One arm of our eight-rotor drone marks its nose. On it we need a housing for a compass and a heading lamp, 40 a year. Datum: the arm's axis at radius 498; x outboard, z up.

The arm is a carbon tube 12 square. Motor leads run inside it at z = -1.5 and disturb the compass, so the compass belongs as high above them as practical, level and square to the arm. It measures 16 x 14 x 4 and weighs 2 g; its thin lead arrives from below, outside the tube.

The lamp, 30 x 30 x 4 and 6 g, shines down below the tube. It has two 3.4 holes at y = ±11.5.

Along the arm there is room from x = -110 to 60. A propeller sweeps over at z = 41. The pilot should recognise the nose from the ground by this housing too. Rain, sun and motor vibration apply. Keep magnetic metal away.

A compass wants height, a fixed angle and no iron near it. PA12 printed from powder gives a hollow shell with a precise seat inside, and at 40 a year it needs no tool. Paint makes it a marker for the pilot.

The roof rises to a ridge just under z = 24, well below the propeller. The compass goes in from below and sits against z = 21, which puts its middle at 19, some 20 above the motor leads. The seat has 0.2 of play a side and tapers open downward, so it leads the compass in and squares it to the arm. Glue then holds it there, as the seat is open below. About 1.8 of roof remains over it.

A channel 12.3 wide straddles the tube and gives long faces for bonding. The shell is 65 long and up to 35 wide, drawn in toward both ends.

The lamp bears on two bosses beside the tube, with pilot holes of 2.3 for tapping screws. Its clamping force therefore stays out of the roof and the compass's seat. The screws are of austenitic stainless steel, since plain steel so near would disturb the compass.

CAD program (CadQuery, mm):

```python
"""Lamp pod."""

import math

import cadquery as cq

PILOT_29 = 2.3
TUBE = 12
POD_TOP = 24
POD_LOW = -6.5
POD_CEILING = 16
POD_SCREWS = 11.5
POD_PLAN = ((-30, 13.5), (0, 19.5), (35, 9))  # along the arm, half width
POD_ROOF = ((-30, 20), (0, POD_TOP), (35, 19))
COMPASS_SEAT, COMPASS_SIZE, COMPASS_PLAY = 21, (16, 14, 4), 0.2  # under the pod's ridge, high over the motor leads
DRAFT = 3


def block(x, y, z):
    """A block between the given limits."""
    return cq.Workplane().box(x[1] - x[0], y[1] - y[0], z[1] - z[0], centered=False).translate((x[0], y[0], z[0]))


def span(size):
    return (-size / 2, size / 2)


plan = (
    cq.Workplane(origin=(0, 0, POD_LOW))
    .polyline([(x, -y) for x, y in POD_PLAN] + list(POD_PLAN[::-1]))
    .close()
    .extrude(POD_TOP - POD_LOW + 1)
    .edges("|Z")
    .edges("not(<X or >X)")
    .fillet(60)
    .edges("|Z")
    .edges("<X or >X")
    .fillet(5)
)
side = (
    cq.Workplane("XZ")
    .polyline([(-40, POD_LOW), (45, POD_LOW), (45, POD_ROOF[2][1] - 1.5), POD_ROOF[1], (-40, POD_ROOF[0][1] - 1.5)])
    .close()
    .extrude(25, both=True)
    .edges("|Y")
    .edges(">Z")
    .fillet(30)
)
pod = plan.intersect(side)
# the rim of the roof, without the lines across its ridge
pod = (
    pod.edges()
    .filter(lambda e: e.BoundingBox().zmin > 10 and not (abs(e.Center().y) < 0.1 and abs(e.Center().x) < 10))
    .fillet(3.5)
)

hollow = (
    cq.Workplane(origin=(0, 0, POD_LOW))
    .polyline([(x * 0.9, 2.4 - y) for x, y in POD_PLAN] + [(x * 0.9, y - 2.6) for x, y in POD_PLAN[::-1]])
    .close()
    .extrude(POD_CEILING - POD_LOW)
    .cut(block(span(8), span(2 * POD_PLAN[1][1]), (POD_LOW, POD_CEILING)))  # leaves the bosses for the screws
)
pod = pod.cut(hollow)
pod = pod.union(block((POD_PLAN[0][0] + 1, POD_PLAN[2][0] - 3), span(TUBE + 2.7), (POD_LOW, TUBE / 2 + 1.2)))  # channel for the tube
pod = pod.cut(block((-40, 45), span(TUBE + 0.3), (POD_LOW, TUBE / 2)))
pod = pod.cut(block(span(COMPASS_SIZE[0] + 2), span(COMPASS_SIZE[1] + 1), (POD_LOW, POD_CEILING)))  # way in for the compass

# its seat, whose taper leads it in and squares it to the arm
length, width = (size + 2 * COMPASS_PLAY for size in COMPASS_SIZE[:2])
lead = 2 * (COMPASS_SEAT - POD_CEILING) * math.tan(math.radians(DRAFT))
seat = (
    cq.Workplane(origin=(0, 0, POD_CEILING))
    .rect(length + lead, width + lead)
    .workplane(offset=COMPASS_SEAT - POD_CEILING)
    .rect(length, width)
    .loft()
)
pod = pod.cut(seat)

pilots = (
    cq.Workplane(origin=(0, 0, POD_LOW))
    .pushPoints([(0, y) for y in (-POD_SCREWS, POD_SCREWS)])
    .circle(PILOT_29 / 2)
    .extrude(12)
)
pod = pod.cut(pilots)

result = pod
```
